This part closes the gear case that drives a vacuum robot's brush roller. Origin: the roller's axis on the case's flat joint face; x forward, y up, z out of the case.

Gears to enclose, by centre, tip radius and highest face:
- output: (0, 0), 8.6 mm, z 4.3
- second: (10.1, 7.9), 11.2 mm, z 7.3
- first: (23.4, 14.1), 11.2 mm, z 10.1
- motor pinion: (38.1, 20.9), 6.2 mm, z 10.3

The heads of the motor's two M3 screws lie in the case too, 8.5 mm from the pinion's axis on either side. They are 5.6 mm across and reach z 2.4.

The second and first gears turn on 2 mm steel pins, pressed into the other half and ending at z 11.6. Hold their free ends: teeth push with up to 20 N when the roller jams. The other half has bosses for 2.2 mm tapping screws at (10, 24.3), (23.5, −2.4) and (46, 35.5).

A chassis wall lies 10.7 mm below the roller's axis, in a hollow that ends at x 15 and z 11.5; outside the hollow it lies only 6.5 mm below the axis. Another wall stands at z 14. Grease inside, hair and dust outside. 50,000 a year.

Four overlapping round lobes follow the gears, to keep the cover inside the two chassis walls. The lobe over the output gear has a radius of 10.6 mm and a flat underneath at y −10.3. Fully round, it would end 0.1 mm short of the lower wall. That is too little: the case has 0.15 mm of play in its saddle on the chassis, so the lobe could touch the wall. The flat leaves a gap of 0.4 mm, or 0.25 mm once the play is used up, and a side wall of 1.3 mm there. The other half has the same outline, so I ask its designer for the same flat at y −10.3. The output gear's lobe is only 6.6 mm high, while the others rise to 12.6 mm.

I mould it in PA6-GF30, which is stiff enough to hold the pins in line under tooth load and stands the grease. Side walls are 1.6 mm, except at the flat, and roofs 2 mm. The three large gears keep 0.4 to 0.5 mm to the side walls.

Two blind seats of 2.1 mm take the pins' ends and shut them in. Over the second gear, which lies deeper, a boss comes down to z 7.45. It supports the pin and stops the gear from climbing, with 0.15 mm of play.

Three ears 2 mm thick carry the screws, whose heads clear the lobes by 0.7 to 1 mm. The inner corners at the roofs have 0.5 mm fillets.

CAD program (CadQuery, mm):

```python
"""Drive cover."""

import math
import cadquery as cq

THIN = 1.6
ROOT_R = 0.5
DRAFT = 1.0
DEEP = 0.6
CLEAR = 2.5
FINE = 0.6
COARSE = 0.8
PINION = 13
WHEEL = 36
LAST_PINION = 12
ROLLER_GEAR = 20
ROLLER_PINION = 18
EAR_T = 2
FINE_STEP = FINE * (PINION + WHEEL) / 2
LOBE_R = 13.4
MOTOR_LOBE_R = 13.8


def polar(r, angle, centre=(0, 0)):
    return centre[0] + r * math.cos(math.radians(angle)), centre[1] + r * math.sin(math.radians(angle))


def chain(*steps):
    """Gear centres from the origin on, each a distance and a direction from the one before."""
    centres = [(0, 0)]
    for distance, angle in steps:
        centres.append(polar(distance, angle, centres[-1]))
    return centres


DRIVE_GEARS = chain((COARSE * (LAST_PINION + ROLLER_GEAR) / 2, 38), (FINE_STEP, 25), (FINE * (ROLLER_PINION + WHEEL) / 2, 25))
DRIVE_EARS = [(10, 24.3), (23.5, -2.4), (46, 35.5)]


def taper(z0, z1, draft):
    return abs(z1 - z0) * math.tan(math.radians(draft))


def post(spot, d, z0, z1, draft=DEEP):
    """A round post, d across at z0 and narrower at z1."""
    return cq.Solid.makeCone(
        d / 2, d / 2 - taper(z0, z1, draft), abs(z1 - z0), cq.Vector(*spot, z0), cq.Vector(0, 0, z1 - z0)
    )


DRIVE_PIN = (-2.4, 14)
DRIVE_LOBES = [(DRIVE_GEARS[0], 10.6, 4.6), (DRIVE_GEARS[1], LOBE_R, 10.6), (DRIVE_GEARS[2], LOBE_R, 10.6), (DRIVE_GEARS[3], MOTOR_LOBE_R, 10.6)]


def ear_pad(lobes, ear, z):
    """An ear, tied to the lobe that is nearest."""
    x, y = ear
    centre = min(lobes, key=lambda lobe: math.dist(lobe[0], ear) - lobe[1])[0]
    plane = cq.Plane(origin=(x, y, 0), xDir=(centre[0] - x, centre[1] - y, 0), normal=(0, 0, 1))
    return (
        cq.Workplane(plane)
        .moveTo(5, -2.8)
        .lineTo(5, 2.8)
        .lineTo(-0.1, 2.8)
        .tangentArcPoint((-2.8, 0.1), relative=False)
        .lineTo(-2.8, -0.1)
        .tangentArcPoint((-0.1, -2.8), relative=False)
        .close()
        .extrude(z, taper=DRAFT)
    )


def inside_corner(edge):
    """The sharp inside edges at the ceilings, and where the tall lobe stands on the low one."""
    if edge.geomType() != "CIRCLE":
        return False
    z, r = edge.Center().z, edge.radius()
    return (
        abs(z - 10.6) < 0.01
        or (abs(z - 4.6) < 0.01 and r < 10)
        or (abs(z - 5 - THIN) < 0.01 and r > 12)
    )


cover = cq.Workplane()
for centre, r, high in DRIVE_LOBES:
    cover = cover.union(post(centre, 2 * r, 0, round(high) + THIN))
for ear in DRIVE_EARS:
    cover = cover.union(ear_pad(DRIVE_LOBES, ear, EAR_T))
for centre, r, high in DRIVE_LOBES:
    cover = cover.cut(post(centre, 2 * (r - THIN), -1, high))
cover = cover.cut(cq.Workplane(origin=(0, 0, -1)).pushPoints(DRIVE_EARS).circle(CLEAR / 2).extrude(5))

cover = cover.union(post(DRIVE_GEARS[1], 4.6, 11, 7.45, 0.5))
cover = cover.edges().filter(inside_corner).fillet(ROOT_R)
cover = cover.cut(
    cq.Workplane(origin=(0, 0, 7)).pushPoints(DRIVE_GEARS[1:3]).circle(2.1 / 2).extrude(sum(DRIVE_PIN) + 0.1 - 7)
)

# the flat that keeps the output gear's lobe off the chassis' wall
flat = (
    cq.Workplane("YZ")
    .polyline([(-12, -1), (-10.3, -1), (-10.3 + taper(-1, 7, DEEP), 7), (-12, 7)])
    .close()
    .extrude(4, both=True)
)
cover = cover.cut(flat)

result = cover
```
